Four barn-door leaves of a spotlight hinge on a square of steel wire. A flat piece is needed to carry that square on the lamp's front; 3,000 a year.

Datum: the beam axis.
- The wire is 4 mm thick, and its square measures 150 mm between centre lines. It lies on the front of this piece and is joined to it for good.
- The lamp's front casting has a 131 mm bore and four M3 tapped holes at 76 mm radius, at 45 degrees. The screws have heads 6 mm across and 0.8 high.
- Spring clips, 14 mm wide, turn on the wire 53 mm to each side of the middle of every side. They need free space around the wire.
- Leaves also fold back past the wire's outer edge, so nothing may stand out there at the middle of a side.
- Keep 125 mm clear for light.
- A 10 N push may act on a leaf's tip, 100 mm ahead.

The wire has to be joined for good, so the ring is steel too, DC01, and the two are resistance-welded in the middle of each side. They are then blackened together.

The ring is 153 mm across. There its edge lies 1.5 mm beyond the wire's centre line, so the weld has metal under it, yet 0.5 mm inside the wire's outer edge, out of the leaves' way. A circle falls away quickly from a straight wire. It lies under the centre line for only 15 mm to each side of the middle, and the clips, which start at 46 mm, turn freely.

The screws at 76 mm radius would break through that rim. Each therefore gets a lobe of 3.8 mm radius, which leaves 2.1 mm outside its 3.4 mm hole, blended in with large curves. The opening is 130 mm.

The push makes 1 N·m, only about 10 N per pair of screws, so 1.5 mm sheet is enough. Laser cutting suits the flat shape.

CAD program (FreeCAD, mm):

```python
"""Door ring."""

from math import acos, atan2, cos, degrees, radians, sin
import FreeCAD as App
import Part
from FreeCAD import Vector


def polar(r, angle):
    return Vector(r * cos(radians(angle)), r * sin(radians(angle)), 0)


CLEAR = {3: 3.4, 4: 4.5, 5: 5.5, 8: 8.5}  # clearance holes
RING_T, RING_OD, RING_ID, RING_LOBE = 1.5, 153, 130, 3.8
SCREW_R, SCREW_ANGLES = 76, (45, 135, 225, 315)
DOOR_SCREWS = [polar(SCREW_R, a) for a in SCREW_ANGLES]
BLEND = 40  # fillet between the rim and each lobe

# Blend arc beside a lobe that points along +X
rim_r = RING_OD / 2
centre_r = rim_r + BLEND
rim_angle = degrees(
    acos((centre_r**2 + SCREW_R**2 - (RING_LOBE + BLEND) ** 2) / (2 * centre_r * SCREW_R))
)
centre = polar(centre_r, rim_angle)
lobe_angle = degrees(atan2(centre.y, centre.x - SCREW_R))
mid = centre - polar(BLEND, (rim_angle + lobe_angle) / 2)
end = Vector(SCREW_R, 0, 0) + polar(RING_LOBE, lobe_angle)

mid_r, mid_angle = mid.Length, degrees(atan2(mid.y, mid.x))
end_r, end_angle = end.Length, degrees(atan2(end.y, end.x))

# Rim with four blended lobes
edges = []
for a in SCREW_ANGLES:
    points = [
        polar(rim_r, a - rim_angle),
        polar(mid_r, a - mid_angle),
        polar(end_r, a - end_angle),
        polar(SCREW_R + RING_LOBE, a),
        polar(end_r, a + end_angle),
        polar(mid_r, a + mid_angle),
        polar(rim_r, a + rim_angle),
        polar(rim_r, a + 45),
        polar(rim_r, a + 90 - rim_angle),
    ]
    for i in range(0, 8, 2):
        edges.append(Part.Arc(*points[i : i + 3]).toShape())
ring = Part.Face(Part.Wire(edges)).extrude(Vector(0, 0, RING_T))

bore = Part.makeCylinder(RING_ID / 2, RING_T)
screw_holes = [Part.makeCylinder(CLEAR[3] / 2, RING_T, p) for p in DOOR_SCREWS]

result = ring.cut([bore] + screw_holes)
Part.show(result)
```
